- Seals the cap on the back of a robot wrist joint, with electronics inside.
- The housing's rim is flat, 56 mm outside with a 47 mm opening, whose edge has a 0.5 mm chamfer. The cap's foot has the same outside diameter.
- The cap's centring lip, 46.5 mm across, passes through the seal.
- Posts inside the joint stop the cap 1.4 mm from the rim, so the gap is fixed.
- Only two M3 screws pull the plastic cap down.
- Warm, humid greenhouse with dripping water; splash-proof is enough, no pressure.
- The cap comes off for service. 60 needed a year.

Two small screws on a plastic cap can't squeeze a hard seal evenly, so the ring is soft closed-cell foam. Closed cells keep water from soaking through.

The gap is 1.4 mm and the foam 2 mm thick. It is pressed together by 30%, enough to follow small unevenness in the painted rim without lifting the cap between its screws.

The ring covers the whole 4.5 mm width of the rim, 56 mm outside and 47 mm inside. The chamfer leaves 4 mm of that as a flat seat, where the foam is pressed by the full 30%. The bore leaves 0.25 mm round the cap's lip, which centres the ring while the cap goes on. A laser cuts it from flat sheet with no die, and a torn one is quickly replaced.

The model, in OpenSCAD:

```openscad
// Small gasket.

$fn = 96;

GASKET_T = 2;

rear = 56;
opening = rear - 9;

module ring(outer, inner, z0, z1) {
    translate([0, 0, z0])
        rotate_extrude()
            translate([inner / 2, 0])
                square([(outer - inner) / 2, z1 - z0]);
}

ring(rear, opening, 0, GASKET_T);
```
